Inside an equipment box, a battery must be held down and four circuit boards need a place above it. One part should do both. Five a year, dry, bumps to 3 g.

Origin: the battery's centre, on the box floor. The battery is 135 (x) x 290 (y) x 80 mm, 7 kg, with leads at its +y end. A 6 mm foam pad goes on top of it, to be squeezed to 4 mm.

M4 studs stand in the floor at (±55, ±161). Stay within x −86 to +73 and y −179 to +189; the roof is 147 mm up. Two switches on the +y wall, put in after this part, reach in over that end: the isolator at x −37 to +14, out to y 148 from 103 mm up, with its terminals out to y 144 from 109 mm up, and the stop contacts at x +33 to +64, out to y 149 from 95 mm up.

Board fixings (x, y), on 8 mm standoffs pressed into 4.2 mm holes:
- interface: x −58, 0, 58 at y −135 and −45
- controller: (36.8, 19.1), (35.6, −29.1), (−45.7, 19.1), (−39.4, −29.1)
- computer: x −13, 45 at y 34 and 120
- converter: (−45, 53), (−45, 107)

A folded table over the battery does both jobs. It is 2 mm 5052-H32, laser cut and bent, with the sixteen standoff holes drilled afterwards.

The underside of the top is 84 mm above the floor. The battery is 80 mm high, so the foam is squeezed to its 4 mm when the nuts draw the feet down. Legs and side lips stand 1 mm off the battery all round and keep it from sliding. At 3 g it pulls up with 7 × 9.81 × 3 = 206 N, about 50 N on each M4 stud.

Legs at the two short ends carry the top and turn outward into feet with 4.5 mm holes over the studs. Along the long sides, 18 mm lips stiffen the top between the legs, where the boards stand.

Both legs have a 60 x 46 mm window; the battery's leads come out through the one at the +y end. That one is open at the bottom, 60 mm wide through leg and foot, so that the deck goes on over them. A closed window couldn't: the leads are 3.5 mm thick, and the strip of leg under it would stand 1 mm off the battery. The opening leaves 33.5 mm of foot at each stud. Its edge is bare sheet and the leads are live, and bumps would chafe them through. So the edge is deburred, and each lead has a tough sleeve from the battery to past the foot, taped in place before the deck goes on and the battery is connected.

The boards can be mounted on the bench, and four nuts hold the whole deck. They alone don't free it. First the isolator is switched off, and the battery's leads are undone one at a time, each end capped at once. Then the boards' cables are unplugged and both switches taken off the +y wall: on the way up, the top would meet the isolator's terminals after 23 mm, and the foot the stop contacts after 93 mm.

The model, in build123d:

```python
"""Deck. It clamps the battery and carries the boards; z from the box's floor."""

from collections import namedtuple
from math import hypot
from build123d import *

RAIL_TOP = 656
CLEAR = {3: 3.4, 4: 4.5, 5: 5.5, 6: 6.6, 8: 9, 10: 10.5}
TRAY_T = 3
FLOOR = RAIL_TOP + TRAY_T
BATTERY = (135, 290, 80)
FOAM_FITTED = 4
DECK_T, DECK_R, DECK_PLAY, DECK_FOOT, DECK_LIP, DECK_SCREW_X, DECK_WINDOW = 2, 2, 1, 20, 18, 55, (60, 46)
DECK_TOP = FLOOR + BATTERY[2] + FOAM_FITTED + DECK_T
DECK_X, DECK_Y = BATTERY[0] / 2 + DECK_PLAY + DECK_T, BATTERY[1] / 2 + DECK_PLAY + DECK_T
DECK_SCREWS = [(x, y) for x in (-DECK_SCREW_X, DECK_SCREW_X) for y in (-DECK_Y - DECK_FOOT + 7, DECK_Y + DECK_FOOT - 7)]
STANDOFF_D = 4.2
Board = namedtuple("Board", "at turn size holes hole", defaults=[3.2])  # a board on the deck: its centre, turn in degrees, size, fixing holes and their diameter
CONVERTER_5 = Board((-45, 80), 90, (64, 30), [(-27, 0), (27, 0)])
INTERFACE = Board((0, -90), 0, (132, 100), [(x, y) for x in (-58, 0, 58) for y in (-45, 45)])
CONTROLLER = Board((0, -5), 180, (101.6, 53.3), [(-36.8, -24.1), (-35.6, 24.1), (45.7, -24.1), (39.4, 24.1)])  # Arduino Mega pattern
COMPUTER = Board((22, 80), 90, (100, 80), [(x, y) for x in (-46, 40) for y in (-23, 35)], 2.75)  # Jetson Nano pattern, M2.5 on 86 x 58
Z = Vector(0, 0, 1)
CUT = Mode.SUBTRACT
Drill = namedtuple("Drill", "at along d depth kind blind pitch sink", defaults=["plain", 0, 0, 0])  # kind: plain, tap or ream; blind: depth drilled for a blind thread; pitch: of a fine thread; sink: diameter of a countersink
Flange = namedtuple("Flange", "start end outline")  # outline: (along the bend, height over the sheet's outer face)


def place(at, z=Z, x=None):
    return Plane(origin=at, x_dir=x, z_dir=z).location


def block(xs, ys, zs, mode=Mode.ADD):
    with Locations([(sum(xs) / 2, sum(ys) / 2, sum(zs) / 2)]):
        Box(abs(xs[1] - xs[0]), abs(ys[1] - ys[0]), abs(zs[1] - zs[0]), mode=mode)


def boss(d, z0, z1, mode=Mode.ADD):
    with Locations([(0, 0, (z0 + z1) / 2)]):
        Cylinder(d / 2, abs(z1 - z0), mode=mode)


def prism(points, plane, depth, mode=Mode.ADD):
    with BuildSketch(plane) as outline:
        Polygon(*points, align=None)
    extrude(outline.sketch, depth, dir=plane.z_dir, mode=mode)


def drill(holes):
    for hole in holes:
        with Locations(place(hole.at, hole.along)):
            boss(hole.d, 0, hole.depth, CUT)
            if hole.sink:
                Cone(hole.sink / 2, 0, hole.sink / 2, align=(Align.CENTER, Align.CENTER, Align.MIN), mode=CUT)


def fold(flange, t, r, z=0, up=1):
    """A right-angled flange on a sheet whose outer face lies at z; the sheet is to the left of start to end."""
    start, end = Vector(*flange.start, z), Vector(*flange.end, z)
    along = (end - start).normalized()
    out = along.cross(Z)
    with BuildSketch(Plane(start + Z * up * (r + t), x_dir=out, z_dir=-along)) as bend:
        Circle(r + t)
        Circle(r, mode=CUT)
        Rectangle(r + t, r + t, align=(Align.MIN, Align.MAX if up > 0 else Align.MIN), mode=Mode.INTERSECT)
    extrude(bend.sketch, (end - start).length, dir=along)
    prism([(s, up * h) for s, h in flange.outline], Plane(start + out * r, x_dir=along, z_dir=out), t)


def plain_flange(start, end, root, height, more=(0, 0)):
    length = hypot(end[0] - start[0], end[1] - start[1])
    return Flange(start, end, [(-more[0], root), (length + more[1], root), (length + more[1], height), (-more[0], height)])


def flat(point):
    return point.X, point.Y


def board_place(board):
    return Pos(*board.at, 0) * Rot(0, 0, board.turn)


def board_holes(*boards):
    return [flat((board_place(b) * Pos(x, y, 0)).position) for b in boards for x, y in b.holes]


STANDOFFS, COMPUTER_STANDOFFS = board_holes(CONVERTER_5, INTERFACE, CONTROLLER), board_holes(COMPUTER)
DECK_ROOT, DECK_H = DECK_T + DECK_R, DECK_TOP - FLOOR
DECK_A, DECK_B = DECK_X - DECK_ROOT, DECK_Y - DECK_ROOT
DECK_LEG, DECK_LIP_L = DECK_A - 3, DECK_B - 3  # half the widths of legs and lips
DECK_LIPS = [plain_flange((s * DECK_A, -s * DECK_LIP_L), (s * DECK_A, s * DECK_LIP_L), DECK_ROOT, DECK_LIP) for s in (-1, 1)]
DECK_LEGS = [plain_flange((s * DECK_LEG, s * DECK_B), (-s * DECK_LEG, s * DECK_B), DECK_ROOT, DECK_H - DECK_ROOT) for s in (-1, 1)]
DECK_WINDOW_Z = 12 + DECK_WINDOW[1] / 2
DECK_HOLES = [Drill((x, y, DECK_H), (0, 0, -1), STANDOFF_D, DECK_T) for x, y in STANDOFFS + COMPUTER_STANDOFFS]

heel, toe = DECK_Y + DECK_R, DECK_Y + DECK_FOOT
with BuildPart() as deck:
    block((-DECK_A, DECK_A), (-DECK_B, DECK_B), (DECK_H - DECK_T, DECK_H))
    for flange in DECK_LIPS + DECK_LEGS:
        fold(flange, DECK_T, DECK_R, DECK_H, -1)
    for s in (-1, 1):
        fold(plain_flange((-s * DECK_LEG, s * heel), (s * DECK_LEG, s * heel), DECK_ROOT, 2 * DECK_ROOT), DECK_T, DECK_R)
        block((-DECK_LEG, DECK_LEG), (s * heel, s * toe), (0, DECK_T))
    with BuildSketch(Plane.XZ):
        with Locations((0, DECK_WINDOW_Z)):
            RectangleRounded(*DECK_WINDOW, 5)
    extrude(amount=DECK_Y, both=True, mode=CUT)
    block((-DECK_WINDOW[0] / 2, DECK_WINDOW[0] / 2), (0, toe), (0, DECK_WINDOW_Z), CUT)  # open at the bottom, to go on over the battery's leads; its edge is deburred
    with Locations(*DECK_SCREWS):
        boss(CLEAR[4], 0, DECK_T, CUT)
    drill(DECK_HOLES)

result = deck.part
```
